At the back of a small see-through robot box, this wall closes the end and stops a slide switch from moving rearward; 200 are needed a year. Seen from behind and measured from the middle of its lower edge, it fits between side walls 57.15 mm apart and 3.2 mm thick, each with a 13.1 x 3.6 mm slot centred 12.7 mm up, and under a lid at 25.4 mm. The switch is dropped in from above before the lid goes on: its 19.6 x 6 mm flange lies against the wall's inner face, centred 16.5 mm to the left and 22 mm up, and its 3.6 mm square knob sticks out through the wall and slides 3 mm sideways, while hard pushes on the knob are taken by another wall in front of the flange.

No large load reaches this wall, so one laser-cut outline in clear 3.175 mm acrylic is enough. It is 56.75 x 25.4 mm, 0.2 mm clear of each side wall, with a 12.7 mm tab at each end that locks it into the side walls.

The knob needs a way in from above, so its opening is a notch in the upper edge and not a closed window. The knob sweeps 3.6 + 3 = 6.6 mm. The notch is 8.6 mm wide, which leaves 1 mm at each end of the travel, so the switch's own stops work and not the acrylic. It is 6.35 mm deep and clears the knob's underside by 1.2 mm.

On either side of the notch, 5.5 mm of the switch's flange still bears on the wall. The lid closes the notch from above, so the switch needs no screws.

The model, in FreeCAD:

```python
"""Rear plate."""

import FreeCAD as App
import Part
from FreeCAD import Vector

INCH = 25.4
SHEET = INCH / 8
PLAY = 0.4  # of a tab in its slot: takes sheet up to 3.3 thick and 0.2 of cutting error
WALL_HEIGHT = INCH
BOX_WIDTH = 2.5 * INCH  # over the side plates
INNER_WIDTH = BOX_WIDTH - 2 * SHEET
TAB_WIDTH = INCH / 2
TAB_LENGTH = 2 * SHEET  # every tab stands one sheet proud
TAB_LEAD_IN = 0.3  # on the corners of each tab
SWITCH_Y, SWITCH_NOTCH_DEPTH = -16.5, INCH / 4
KNOB_NOTCH = 8.6


def tab_outline(width, height):
    """A strip whose ends stand out of a plate as tabs."""
    x, y, c = width / 2, height / 2, TAB_LEAD_IN
    points = [
        Vector(-x + c, -y, 0),
        Vector(x - c, -y, 0),
        Vector(x, -y + c, 0),
        Vector(x, y - c, 0),
        Vector(x - c, y, 0),
        Vector(-x + c, y, 0),
        Vector(-x, y - c, 0),
        Vector(-x, -y + c, 0),
    ]
    return Part.Face(Part.makePolygon(points + points[:1]))


def end_plate():
    """A wall with a tab at each end."""
    width = INNER_WIDTH - PLAY
    wall = Part.makeBox(width, WALL_HEIGHT, SHEET, Vector(-width / 2, 0, 0))
    tabs = tab_outline(INNER_WIDTH + 2 * TAB_LENGTH, TAB_WIDTH).extrude(Vector(0, 0, SHEET))
    tabs.translate(Vector(0, WALL_HEIGHT / 2, 0))
    return wall.fuse(tabs).removeSplitter()


notch = Part.makeBox(
    KNOB_NOTCH,
    SWITCH_NOTCH_DEPTH + 1,
    SHEET + 2,
    Vector(SWITCH_Y - KNOB_NOTCH / 2, WALL_HEIGHT - SWITCH_NOTCH_DEPTH, -1),
)
plate = end_plate().cut(notch).removeSplitter()

result = plate
Part.show(result)
```
